A sliding door hangs on two vertical rails by a driven carrier near its foot. It would nod on the play of that carrier's screws, so a second part, 200 mm higher, must guide the door's head.

Datum: the rails' plane in plan, and this part's mid-height.

- Carriages' faces at x = ±179, facing outward, with M3 threads on a 20 mm square.
- Door: screw bosses end 61 mm ahead of the rails, at x = ±110, 9 mm above and below the middle.
- A fixed ledge reaches 53 mm ahead of the rails, x ±139. The part travels past it.
- On each side the part runs in a fixed upright slot, x = ±177.5 to ±183.8, which lies 4 to 17 mm ahead of the rails.
- End switches sense steel from 56 mm behind the rails; this part must not trip them.
- Another door's carrier comes within 44 mm above the middle.
- A jammed door, driven with 50 N, loads it with 45 N fore and aft.
- Indoor air. 2,000 a year.

The part has to reach round a fixed ledge from rail to rail, so it is a U: one strip of 2 mm DC01, 32 mm high, laser cut, bent four times and zinc plated.

The crossbar lies against the door's bosses, 59 to 61 mm ahead of the rails, which leaves 6 mm to the ledge, and 2.5 mm at the 3.5 mm heads of the door's screws. At each end it turns back at 45° and then runs along the carriage as a blade. The blades end 16 mm behind the rails' axis, just past the carriages and 40 mm short of the switches' field. The bends lie ahead of the slots. In its slot a blade has 1.5 mm inside and 2.8 mm outside, of which the 1.65 mm heads of the carriages' screws leave just over 1 mm.

The 3.4 mm holes leave each M3 screw 0.4 mm of play. Over 200 mm that lets the door lean about 0.1°.

With 45 N on the door, each side takes 22 N at a lever of 70 mm. Across the two 4.5 mm holes for the door's screws 23 mm of strip remain, and they see about 100 MPa, which DC01 carries.

CAD program (CadQuery, mm):

```python
"""Head carrier. Holds the lower door's head on a second pair of carriages, so that the play of the screws lets it lean 0.1 degree at most. Its blades end short of the end switches. The rails' plane is y = -143 here, and ahead is toward -y; z = 0 is the part's mid-height."""

import math
import cadquery as cq

HALF_W = 210
JAMB_Y = -160
PLATE_T = 3
SHEET_T = 2
UPRIGHT = 20
FRONT_UPRIGHT = (153, -143)
CARRIER_H = 32
CARRIER_Y = -204
HEAD_CARRIER_REAR_Y = -127
CHEEK_X = FRONT_UPRIGHT[0] + UPRIGHT / 2
RAIL_X = CHEEK_X + PLATE_T
CARRIAGE_H, CARRIAGE_PITCH = 13, 20
BLADE_X = RAIL_X + CARRIAGE_H
DOOR_SCREWS = [(x, z) for z in (-9, 9) for x in (-110, 110)]
CLEAR = {3: 3.4, 4: 4.5, 5: 5.5, 6: 6.6, 8: 9}


def tan(degrees):
    return math.tan(math.radians(degrees))


def mirrored(points):
    """The right half of an outline, and its left half."""
    return [*points, *[(-x, y) for x, y in reversed(points)]]


rear = HEAD_CARRIER_REAR_Y
x, y, knee = BLADE_X + SHEET_T / 2, CARRIER_Y + SHEET_T / 2, JAMB_Y - 4


def bow_block(out, radius):
    """All that lies within the sheet's centre line, moved out by this much, with its bends rounded."""
    mitre = out * tan(45 / 2)
    right = [(x + out, rear), (x + out, knee - mitre), (x + y - knee + mitre, y - out)]
    return (
        cq.Workplane("XY")
        .polyline(mirrored(right))
        .close()
        .extrude(CARRIER_H / 2, both=True)
        .edges("|Z and (not >Y)")
        .fillet(radius)
    )


# The sheet has an inside radius of one thickness.
bow = bow_block(SHEET_T / 2, 2 * SHEET_T).cut(bow_block(-SHEET_T / 2, SHEET_T))

carriage_holes = (
    cq.Workplane("YZ", origin=(0, FRONT_UPRIGHT[1], 0))
    .rarray(CARRIAGE_PITCH, CARRIAGE_PITCH, 2, 2)
    .circle(CLEAR[3] / 2)
    .extrude(HALF_W, both=True)
)
door_holes = (
    cq.Workplane("XZ", origin=(0, CARRIER_Y, 0))
    .pushPoints(DOOR_SCREWS)
    .circle(CLEAR[4] / 2)
    .extrude(-SHEET_T)
)

result = bow.cut(carriage_holes).cut(door_holes)
```
